Pressure body and track of a rodless air cylinder, whose piston drives a carriage through a slot in the top. Datum: middle of the base; y across, z up, in mm.
- Length 520, between caps 83 square.
- Bore 50 H9 at z 50. Cap spigots enter 12, with O-rings 51.6 across.
- M8 cap screws at y ±32.5, z 9 and 74, entering 17.6.
- Carriage neck with guides: 8.3 thick.
- Inner band: 14 wide at z 74, 5.5 at z 76.8; 0.3 barbs catch above z 77.1.
- Outer band 18 × 0.3, top at z 83; magnetic strips 3 × 2 at y ±7.5, 0.1 below it.
- Carriage slides on z 83, at y ±13 to ±17.
- Airway 8 at y -17.5, z 22.
- Each side: slot 8 T-nuts at z 33.5; switch groove 10/12 × 3.5 at z 53.5; 90° clamp vees, 10.5 wide, at z 13 and 68.
- 8 bar, 10 when braking; 1,000 a year.

Nearly everything asked for runs the full length, so one extruded section in 6063-T6 carries it: bore, slot, band seat, side grooves, airways and screw channels. A thin bridge closes the slot in the die and is milled off before the bore is honed. Anodising gives the running faces their surface.

The slot is 8.6 mm wide, 0.3 mm more than the neck with its guides. Below it the throat narrows to 5.5 mm, with ledges for the band's barbs.

The screw channels come out of the die at 6.8 mm, the core size for M8, and are only tapped, 22 mm deep for the 17.6 mm that enter.

Under the bore a 46 × 9 mm hollow saves about 0.55 kg and still leaves 11 mm of wall. The airway keeps 4 mm to the bore, and a twin at y +17.5 lets the barrel be fitted either way round.

Each mouth flares at 30° to 52.9 mm, so the 51.6 mm O-rings enter without being cut.

The part in CadQuery (millimetres):

```python
"""Barrel."""

import cadquery as cq
from math import radians, sqrt, tan

BORE = 50
SIDE, CORNER = 83, 5
HALF = SIDE / 2
BARREL_L = 520
SCREW_SQUARE = 65
AXIS_Z = 50
DECK_W, SHOULDER_W, SHOULDER_DROP = 48, 54, 0.6
VEE_Z, VEE_W = (13, 68), 10.5  # for mounting clamps
SENSOR_Z, SENSOR_W, SENSOR_FLOOR, SENSOR_DEEP = 53.5, 10, 12, 3.5
TEE_Z, TEE_MOUTH, TEE_LIP, TEE_W, TEE_DEEP = 33.5, 8.2, 2.2, 16.5, 9  # slot B8, mouth eased
SLOT_W, THROAT_W = 8.6, 5.5  # the side strips run in the slot; the inner band snaps through its throat
THROAT_Z, LEDGE_Z = 76.8, 77.1
GALLERY_Y, GALLERY_Z, PASSAGE_D = 17.5, 22, 8
HOLLOW_Z, HOLLOW_W, HOLLOW_H = 9.5, 46, 9
MAG_STRIP_Y, MAG_STRIP_Z, MAG_STRIP_W, MAG_STRIP_H = 7.5, 82.6, 3, 2
LEAD_IN, MOUTH_L, MOUTH_ANGLE = 1, 2.5, 30  # the bore's mouths lead the seals in
BAND_T = 0.3
OUTER_SEAT_W = 19
OUTER_Z = SIDE - BAND_T
INNER_W = 14
BARB = 0.3
SLOT_Z = LEDGE_Z + BARB  # the slot's floor, beside the throat
INNER_Z = AXIS_Z + sqrt(BORE**2 - INNER_W**2) / 2  # where its edges meet the bore
TAP_D, TAP_SIZE, TAP_LENGTH = 6.8, 8, 22  # cap screw threads
BOTH = (1, -1)
CORNERS = [(i * SCREW_SQUARE / 2, HALF + k * SCREW_SQUARE / 2) for i in BOTH for k in BOTH]


def mirrored(*half):
    """The points of a right half, and back down the left."""
    return [*half, *[(-y, z) for y, z in reversed(half)]]


# the section is drawn at one end and extruded along the barrel
section = cq.Workplane("YZ", origin=(-BARREL_L / 2, 0, 0))
shoulder_z = SIDE - SHOULDER_DROP

barrel = (
    section.center(0, shoulder_z / 2)
    .rect(SIDE, shoulder_z)
    .extrude(BARREL_L)
    .edges("|X")
    .fillet(CORNER)
)
deck = (
    section.polyline(mirrored((SHOULDER_W / 2, shoulder_z), (DECK_W / 2, SIDE)))
    .close()
    .extrude(BARREL_L)
)
barrel = barrel.union(deck)

# side grooves
lip, floor, flank = HALF - TEE_LIP, HALF - TEE_DEEP, (TEE_W - TEE_MOUTH) / 2
sensor = [
    (HALF - SENSOR_DEEP, SENSOR_Z + SENSOR_FLOOR / 2),
    (HALF - SENSOR_DEEP, SENSOR_Z - SENSOR_FLOOR / 2),
    (HALF, SENSOR_Z - SENSOR_W / 2),
    (HALF, SENSOR_Z + SENSOR_W / 2),
]
tee = [
    (HALF, TEE_MOUTH / 2 + LEAD_IN),
    (HALF - LEAD_IN, TEE_MOUTH / 2),
    (lip, TEE_MOUTH / 2),
    (lip, TEE_W / 2),
    (floor + flank, TEE_W / 2),
    (floor, TEE_MOUTH / 2),
]
grooves = (
    section.pushPoints([(HALF, z) for z in VEE_Z])
    .polygon(4, VEE_W)
    .polyline(sensor)
    .close()
    .polyline([(y, TEE_Z + z) for y, z in tee] + [(y, TEE_Z - z) for y, z in reversed(tee)])
    .close()
    .extrude(BARREL_L)
)
barrel = barrel.cut(grooves).cut(grooves.mirror("XZ"))
barrel = (
    barrel.edges("|X")
    .edges(cq.selectors.BoxSelector((-1, -HALF - 1, CORNER + 1), (1, HALF + 1, SIDE - CORNER - 1)))
    .fillet(0.6)
)

# the bore, with the inner band's seat, the throat and the slot above it
throat = THROAT_W / 2
slot = mirrored(
    (INNER_W / 2, INNER_Z),
    (throat, THROAT_Z),
    (throat, LEDGE_Z),
    (throat + BARB, SLOT_Z),
    (SLOT_W / 2, SLOT_Z),
    (SLOT_W / 2, SIDE),
)
bore = (
    section.moveTo(-INNER_W / 2, INNER_Z)
    .threePointArc((0, AXIS_Z - BORE / 2), (INNER_W / 2, INNER_Z))
    .polyline(slot[1:-1], includeCurrent=True)
    .close()
    .extrude(BARREL_L)
)
barrel = barrel.cut(bore)

mag_strips = (
    section.pushPoints([(s * MAG_STRIP_Y, MAG_STRIP_Z - MAG_STRIP_H + SIDE / 2) for s in BOTH])
    .rect(MAG_STRIP_W + 0.4, SIDE)
    .extrude(BARREL_L)
)
outer_seat = (
    section.center(0, OUTER_Z + SIDE / 2)
    .rect(OUTER_SEAT_W, SIDE)
    .extrude(BARREL_L)
)
barrel = barrel.cut(mag_strips).cut(outer_seat)

passages = (
    section.pushPoints(CORNERS)
    .circle(TAP_D / 2)
    .pushPoints([(s * GALLERY_Y, GALLERY_Z) for s in BOTH])
    .circle(PASSAGE_D / 2)
    .pushPoints([(0, HOLLOW_Z)])
    .slot2D(HOLLOW_W, HOLLOW_H)
    .extrude(BARREL_L)
)
barrel = barrel.cut(passages)

flare = MOUTH_L * tan(radians(MOUTH_ANGLE))
for s in BOTH:
    mouth = cq.Solid.makeCone(
        BORE / 2 + flare,
        BORE / 2 - flare,
        2 * MOUTH_L,
        cq.Vector(s * BARREL_L / 2, 0, AXIS_Z),
        cq.Vector(-s, 0, 0),
    )
    barrel = barrel.cut(cq.Workplane(obj=mouth))

threads = section.pushPoints(CORNERS).circle(TAP_SIZE / 2).extrude(TAP_LENGTH)
barrel = barrel.cut(threads).cut(threads.mirror("YZ"))

result = barrel
```
